This is the upper half of a flight controller's case on a small drone. The origin is the middle of the case's underside, with +Y forward. The lower half is 33 x 45 mm with its rim at 3.75 mm height. The board, 30 x 42 mm, has its top at 4.8 mm.

At the rear, a header 25.4 mm wide and 7.6 mm high, centred on x = 0, takes plugs from behind. Its bent pins reach forward to y = -7.6 mm, at up to 11.5 mm height. A USB socket, 7.7 mm wide and 3.9 mm high, opens to the left at y = 3.5 mm. From above, the user reaches a trimmer at (-2.3, 3.7) and a 5.4 mm square switch at (9, 13.5), and sees lamps at (-4.5, 14) and (0.8, 14) mm. Other parts stay below 7.8 mm height. Two 1.7 mm screws come up at (-12, 18) and (12, -2.5) mm, to 8.2 mm height, and clamp the board. Labels go on top. The quantity is 3,000 a year.

Only the header needs height, so the lid is low, at 9.2 mm, and steps up to a 14 mm hood at the rear. A small hump gives the USB socket 0.3 mm of headroom. Walls are 1.3 mm, in tough polycarbonate.

The mouths for plugs and USB run down to the rim. The mould's core can form them without side slides, and the cover drops straight over the soldered connectors. The rim starts at 4 mm, so a 0.25 mm gap remains to the lower half and the screws clamp the board.

Two bosses press on the board at the screws. Their 1.4 mm pilot holes give 3.4 mm of thread. They end only 0.3 mm below the lid's sunk surface, which is the thinnest spot of the part.

The lid has a 3.6 mm hole for the trimmer, two of 2.4 mm for the lamps and an 8 x 6 mm window for the switch. Shallow sunk panels locate the labels.

CAD program (FreeCAD, mm):

```python
"""Case cover."""

from math import radians, tan
import FreeCAD as App
import Part
from FreeCAD import Vector

DRAFT = 1
LEAN = tan(radians(DRAFT))
PLATE_T = 1.6
CASE_W, CASE_L, CASE_WALL, CASE_ROUND, CASE_FILLET, CASE_SPLIT = 33, 45, 1.3, 2, 0.4, 4
MOUTH_PLAY = 0.25
CASE_H, HOOD_H, HOOD_Y, HOOD_PANEL, LID_PANEL, HUMP_MARGIN = 9.2, 14, -5, (28, 11, 0.3), (28, 24, 0.2), 0.8  # the panels are sunk for labels
FC_BOARD_Z = 3.2
FC_TOP = FC_BOARD_Z + PLATE_T
FC_SCREWS = ((-12, 18), (12, -2.5))
CASE_SCREW_L = 6
CASE_SCREW_Z = 2.2
CASE_PILOT = 1.4
CASE_BOSS_D = 3.8
PIN_PITCH = 2.54
CHANNELS = 10
USB_Y, USB_SIZE, USB_HUMP = 3.5, (9.2, 7.7, 3.9), (11.5, 11.5, 1.1)  # USB Mini-B
TRIMMER_AT = (-2.3, 3.7)
TRIMMER_HOLE = 3.6
LAMPS, LAMP_HOLE = ((-4.5, 14), (0.8, 14)), 2.4
SWITCH_AT = (9, 13.5)
SWITCH_WINDOW = (8, 6)


def rounded_rectangle(width, length, radius, x, y, z):
    """A horizontal wire, centred on x, y."""
    a, b = width / 2, length / 2
    i, j = a - radius, b - radius
    up = Vector(0, 0, 1)

    def line(x1, y1, x2, y2):
        return Part.LineSegment(Vector(x + x1, y + y1, z), Vector(x + x2, y + y2, z)).toShape()

    def corner(cx, cy, start):
        return Part.makeCircle(radius, Vector(x + cx, y + cy, z), up, start, start + 90)

    return Part.Wire([
        line(a, -j, a, j), corner(i, j, 0),
        line(i, b, -i, b), corner(-i, j, 90),
        line(-a, j, -a, -j), corner(-i, -j, 180),
        line(-i, -b, i, -b), corner(i, -j, 270),
    ])


def case_section(z, inset=0):
    """The case's outline at a height; both halves lean in from the split."""
    inset += abs(z - CASE_SPLIT) * LEAN
    return rounded_rectangle(CASE_W - 2 * inset, CASE_L - 2 * inset, CASE_ROUND - inset, 0, 0, z)


def cover_body(inset):
    """The cover's outside, or with an inset of one wall its room: a low lid, the hood over the headers and the hump over the USB socket."""
    top, lid = HOOD_H - inset, CASE_H - inset
    body = Part.makeLoft([case_section(CASE_SPLIT, inset), case_section(top, inset)], True, True)

    profile = ((HOOD_Y - inset, lid), (CASE_L, lid), (CASE_L, HOOD_H + 1), (HOOD_Y - inset - 1, HOOD_H + 1))
    points = [Vector(-CASE_W, y, z) for y, z in profile]
    above = Part.Face(Part.makePolygon(points + points[:1])).extrude(Vector(2 * CASE_W, 0, 0))

    hump_l, hump_w, hump_h = USB_HUMP
    sections = []
    for height in (0, hump_h):
        d = inset + height * tan(radians(10))
        sections.append(rounded_rectangle(2 * (hump_l - d), hump_w - 2 * d, 2.5 - d, -CASE_W / 2, USB_Y, lid + height))
    hump = Part.makeLoft(sections, True, True)

    body = body.cut(above.cut(hump))
    edges = [e for e in body.Edges if e.CenterOfMass.z > top - 0.001]
    return body.makeFillet(CASE_FILLET if inset else 2 * CASE_FILLET, edges)


def mouth_profile(middle, width, top):
    """Corners of a mouth that narrows upward from the split, as (across, z)."""
    half = (width + 0.6) / 2
    lean = (top - CASE_SPLIT) / tan(radians(88))
    return ((middle - half, CASE_SPLIT), (middle + half, CASE_SPLIT),
            (middle + half - lean, top), (middle - half + lean, top))


def cover_openings():
    """The mouths for the plugs and for the USB socket, both open toward the split."""
    profile = mouth_profile(0, CHANNELS * PIN_PITCH + 0.6, FC_TOP + 3 * PIN_PITCH + MOUTH_PLAY)
    points = [Vector(x, 2 - CASE_L / 2, z) for x, z in profile]
    plugs = Part.Face(Part.makePolygon(points + points[:1])).extrude(Vector(0, -3, 0))

    profile = mouth_profile(USB_Y, USB_SIZE[1] + 0.6, FC_TOP + USB_SIZE[2] + MOUTH_PLAY)
    points = [Vector(-CASE_W / 2 - 1, y, z) for y, z in profile]
    usb = Part.Face(Part.makePolygon(points + points[:1])).extrude(Vector(3, 0, 0))
    return [plugs, usb]


def make_case_cover():
    cover = cover_body(0).cut(cover_body(CASE_WALL))
    for mouth in cover_openings():
        cover = cover.cut(mouth)

    for x, y in FC_SCREWS:
        at = Vector(x, y, FC_TOP)
        boss = Part.makeCone(CASE_BOSS_D / 2 - 0.2, CASE_BOSS_D / 2 - 0.1, CASE_H - CASE_WALL - FC_TOP + 0.1, at)
        pilot = Part.makeCone(CASE_PILOT / 2 + 0.02, CASE_PILOT / 2 - 0.02, CASE_SCREW_Z + CASE_SCREW_L + 0.5 - FC_TOP, at)
        cover = cover.fuse(boss).removeSplitter().cut(pilot)

    ceiling = CASE_H - CASE_WALL
    spread = CASE_WALL * LEAN
    for (x, y), hole in ((TRIMMER_AT, TRIMMER_HOLE), *((lamp, LAMP_HOLE) for lamp in LAMPS)):
        cover = cover.cut(Part.makeCone(hole / 2, hole / 2 + spread, CASE_WALL, Vector(x, y, ceiling)))
    window_w, window_l = SWITCH_WINDOW
    window = Part.makeLoft([
        rounded_rectangle(window_w, window_l, 0.6, *SWITCH_AT, ceiling),
        rounded_rectangle(window_w + 2 * spread, window_l + 2 * spread, 0.6 + spread, *SWITCH_AT, CASE_H),
    ], True, True)
    cover = cover.cut(window)

    hood_panel = Part.Face(rounded_rectangle(*HOOD_PANEL[:2], 1, 0, (HOOD_Y - 1 - CASE_L / 2) / 2, HOOD_H))
    cover = cover.cut(hood_panel.extrude(Vector(0, 0, -HOOD_PANEL[2])))

    down = Vector(0, 0, -LID_PANEL[2])
    lid_panel = Part.Face(rounded_rectangle(*LID_PANEL[:2], 1.5, 0, (HOOD_Y + CASE_L / 2) / 2, CASE_H)).extrude(down)
    around_hump = Part.Face(rounded_rectangle(2 * (USB_HUMP[0] + HUMP_MARGIN), USB_HUMP[1] + 2 * HUMP_MARGIN, 2.5 + HUMP_MARGIN,
                                              -CASE_W / 2, USB_Y, CASE_H)).extrude(down)
    return cover.cut(lid_panel.cut(around_hump)).removeSplitter()


result = make_case_cover()
Part.show(result)
```
